The round face of a two-lens pet camera, styled like a dial. This part fills the space inside the chrome bezel and frames the larger lens. Datum: middle of the head's flat front; x right, y up, heights forward, in mm.

- Bezel: opening of radius 24.7, front edge 2.4 high; a tab 13.3 wide comes in from the right, with a round end about (12.5, 0); the two corners where it meets the opening are rounded 0.4
- Trim ring of the large lens: 22.8 outside, 2.7 high, at (-9.5, 0)
- Metal plate, 38 across and 0.4 thick, lies on this part below the bezel's edge; it is cut out to radius 13.2 round the large lens
- Sensor window at the bottom: radius 23.15 to 24.65, 15.6° wide, 1.2 high
- Head: holes of 2.1 at (7, ±13) through its 2 mm wall; screw tips may come up at (0, ±18)
- Dial marks every 30°, except at the tab
- No load; 30,000 a year

It is a thin, glossy ABS moulding that gathers all the odd outlines of the face in one piece. The disc is 49.2 mm across, 0.1 mm a side inside the bezel, and 1.3 mm thick. With the plate on it the face stands 1.7 mm high, safely below the bezel's edge.

The disc's two corners beside the tab are rounded 0.4 mm, like the bezel's. Left sharp, they would run 0.06 mm into the bezel's rounded ones, and the disc would not drop in.

Round the large lens a collar rises to 2.3 mm. The trim ring drops into its bore with 0.08 mm of play, and the collar's outside centres the metal plate.

The dial marks are eleven notches in the edge, 1.5 mm deep and 16° long. As they go right through, the lowest one also holds the sensor window, and no separate opening is needed.

Two 2 mm pins enter the head's holes and fix the angle while the adhesive sets. One of them takes the gate, so no mark shows. Two shallow recesses keep the screw tips from lifting the ring.

The part in OpenSCAD (millimetres):

```openscad
// Face ring. The head's flat front, from which the brief counts heights, is at z = 25 (FACE).

$fn = 192;
eps = 0.01;

WALL = 2;
DRAFT = 0.6;
LEAN = tan(DRAFT);
PILOT = 1.6;
DOWEL = 2;
FACE = 25;
TELE_X = -9.5;
WIDE_X = 12.5;
BEZEL_R = 28;
BEZEL_IN = 24.7;
TAB_W = 13.3;
RING_FACE = 26.3;
DASHES = 12;
DASH_IN = 23.1;
DASH_SPAN = 16;
COLLAR_R = 13.1;
COLLAR_TOP = 27.3;
FACE_PINS = [[7, -13], [7, 13]];
TELE_TRIM = [22.8, 21.2, 2.7];
CARRIER_SCREWS = [[0, -18], [0, 18]];

// A drafted pin that hangs from root down to tip, d across at its root.
module post(x, y, root, tip, d) {
    translate([x, y, tip])
        cylinder(h = root - tip + eps, r1 = d / 2 - (root - tip) * LEAN, r2 = d / 2 + eps * LEAN);
}

// A piece of a flat ring about the origin.
module sector(inner, outer, middle, span, steps = 8) {
    angles = [for (i = [0 : steps]) middle - span / 2 + span * i / steps];
    polygon(concat(
        [for (i = [0 : steps]) inner * [cos(angles[i]), sin(angles[i])]],
        [for (i = [steps : -1 : 0]) outer * [cos(angles[i]), sin(angles[i])]]
    ));
}

// The bezel's tab, from round the wide lens out to the right.
module tab_outline(more = 0) {
    translate([WIDE_X, 0]) {
        circle(TAB_W / 2 + more);
        translate([0, -TAB_W / 2 - more])
            square([BEZEL_R - WIDE_X, TAB_W + 2 * more]);
    }
}

module ring_outline() {
    corner = 0.4;  // the corners beside the tab clear the bezel's rounded ones
    difference() {
        offset(r = corner) offset(delta = -corner)
            difference() {
                circle(BEZEL_IN - 0.1);
                tab_outline(0.15);
            }
        for (k = [1 : DASHES - 1])
            sector(DASH_IN, BEZEL_IN, 360 * k / DASHES, DASH_SPAN);
    }
}

// The raised collar round the tele lens, with a rounded top edge.
module collar(round = 0.7, taper = 0.1, steps = 16) {
    height = COLLAR_TOP - RING_FACE;
    lean = atan(taper / height);
    cz = COLLAR_TOP - round;
    cr = COLLAR_R - taper * (cz - RING_FACE) / height - round / cos(lean);
    rotate_extrude()
        polygon(concat(
            [[0, RING_FACE - 0.5], [COLLAR_R, RING_FACE - 0.5], [COLLAR_R, RING_FACE]],
            [for (i = [0 : steps])
                let (a = lean + (90 - lean) * i / steps)
                [cr + round * cos(a), cz + round * sin(a)]],
            [[0, COLLAR_TOP]]
        ));
}

difference() {
    union() {
        translate([0, 0, FACE])
            linear_extrude(RING_FACE - FACE)
                ring_outline();
        translate([TELE_X, 0, 0])
            collar();
        for (p = FACE_PINS)
            post(p[0], p[1], FACE, FACE - WALL + 0.2, DOWEL);
    }
    translate([TELE_X, 0, FACE - eps])
        cylinder(h = COLLAR_TOP - FACE + 2 * eps, d = TELE_TRIM[0] + 0.08);
    // room for the screw tips that may come up through the head
    for (p = CARRIER_SCREWS)
        translate([p[0], p[1], FACE - eps])
            cylinder(h = 0.4 + eps, d = PILOT);
}
```
